Inside a toy robot's chest, an obstacle sensor must be held level between two side walls whose inner faces are 18.8 mm apart. Each wall is 2.5 mm thick and has a slot 7.7 x 2.7 mm; take the line between the slots' centres as datum. The sensor's circuit board, 17 x 31 mm, lies on the part and has one hole for an M3 bolt, on the centre line 4 mm behind the datum. Solder tails stick out below the board in rows 11.8 mm ahead of the datum and 11.2 mm behind it, and the board must still lie flat. Pupils assemble it with hand tools, it carries only a few grams, and 3,000 are needed a year at low cost.

The solder tails set the length. The part has to fit between two rows 23 mm apart, so it is 18 mm long, 9 mm each way from the datum. That leaves at least 1.7 mm to the pins, and the board lies flat without any pocket.

It is laser-cut from 2.5 mm MDF. The body is 18.8 mm wide and fills the space between the walls. A 7.5 mm tab on each side enters the wall's slot. Each tab has a 1.8 mm slit, 8.3 mm long, into which a 2.3 mm screw bites from outside and pulls the wall against the shelf. The slits end 6.8 mm apart, so the middle stays whole.

One 3.2 mm hole, 4 mm behind the datum, takes the sensor's bolt, with 3.4 mm of board left behind it.

The model, in FreeCAD:

```python
"""Sensor shelf."""

import FreeCAD as App
import Part
from FreeCAD import Vector

T = 2.5
TAB_PLAY = 0.2
TAB_H = T - TAB_PLAY
TAB = 7.5
SLIT_W, SLIT_L = 1.8, 8.5
BOX_X = 18.8
BOLT_HOLE = 3.2
SIDE_X = BOX_X / 2
DECK_Y = 2.5
SHELF_L = 18
SENSOR_BOLT = (0, 6.5)


def tab(plate, place, length, slit=True):
    """Adds a tab to the plate at the placement, pointing along its +y, with the slit for its screw."""
    tongue = Part.makeBox(length, TAB_H, T, Vector(-length / 2, 0, 0))
    plate = plate.fuse(tongue.transformed(place.toMatrix()))
    if slit:
        slot = Part.makeBox(SLIT_W, SLIT_L, T, Vector(-SLIT_W / 2, T - SLIT_L, 0))
        plate = plate.cut(slot.transformed(place.toMatrix()))
    return plate


shelf = Part.makeBox(BOX_X, SHELF_L, T, Vector(-BOX_X / 2, -SHELF_L / 2, 0))
for way in (-1, 1):
    place = App.Placement(Vector(way * SIDE_X, 0, 0), App.Rotation(Vector(0, 0, 1), -90 * way))
    shelf = tab(shelf, place, TAB)

# for the sensor's bolt
bolt_hole = Part.makeCylinder(BOLT_HOLE / 2, T, Vector(SENSOR_BOLT[0], SENSOR_BOLT[1] - DECK_Y, 0))
shelf = shelf.cut(bolt_hole)

result = shelf.removeSplitter()
Part.show(result)
```
